- Keeps the rear edge of a running cover film in line where it passes over a guide rod.
- The rod is plain aluminium, 15 mm in diameter, and stands out from a plate.
- The film's edge runs 107.8 mm from the plate. The guiding face should stand about 0.5 mm behind it.
- Must be movable along the rod when another film is fitted, and then stay put. A key may be used.
- Side force from the film is well under 1 N.
- One for each machine, 200 a year.

Hardly any force acts here; what counts is a face square to the rod. A plain ring does that, turned and parted off aluminium bar.

The bore is 15.1 mm, so it slides on the rod without rocking much over a length of 14 mm. The outside is 26 mm, which puts a wall 5.5 mm high beside the film, far more than the film's thickness.

One M3 screw through the middle of the ring clamps it. The wall gives it about 5.4 mm of thread, nearly twice its diameter. A small chamfer of 0.5 mm at one end of the bore helps it on to the rod, and the same on the rim at both ends leaves no sharp edge for the film to catch when it is threaded.

The end that guides has no chamfer at the bore. With the same 0.5 mm there, the flat face would begin only 0.55 mm above the rod, while the film is 0.1 mm thick and lies on the rod: its edge would miss the face, run into the chamfer and could wedge in the gap under the ring, which is up to 0.1 mm. The burr is taken off, but the corner stays sharp, broken by 0.05 mm at most, or the film's edge would miss the face again.

So the ring goes on to the rod with its chamfered end first, and the sharp one faces the film. It is clamped with its screw on the side of the rod away from the film, which closes the gap at the film's edge.

The part in OpenSCAD (millimetres):

```openscad
// Film collar.

$fn = 96;

SET_Z = 7;
UPPER_ROD_D = 15;

collar_d = 26;
collar_h = 14;
bore = UPPER_ROD_D + 0.1;
edge = 0.5;
lead = 0.5;
eps = 0.01;

// A turned ring along z, with its rim chamfered at both ends; lead chamfers the bore at z = 0 only.
module turned_ring(d, h, bore, edge, lead) {
    rotate_extrude()
        polygon([
            [bore / 2 + lead, 0],
            [d / 2 - edge, 0],
            [d / 2, edge],
            [d / 2, h - edge],
            [d / 2 - edge, h],
            [bore / 2, h],  // this end guides the film: a sharp corner, broken by 0.05 at most
            [bore / 2, lead]
        ]);
}

// On a round piece: a hole from r inward, at height z and angle.
module radial_drill(r, z, angle, d, depth) {
    rotate([0, 0, angle])
        translate([r - depth, 0, z])
            rotate([0, 90, 0])
                cylinder(d = d, h = depth + eps);
}

difference() {
    turned_ring(collar_d, collar_h, bore, edge, lead);
    radial_drill(collar_d / 2, SET_Z, 90, 3, 8);  // tapped M3
}
```
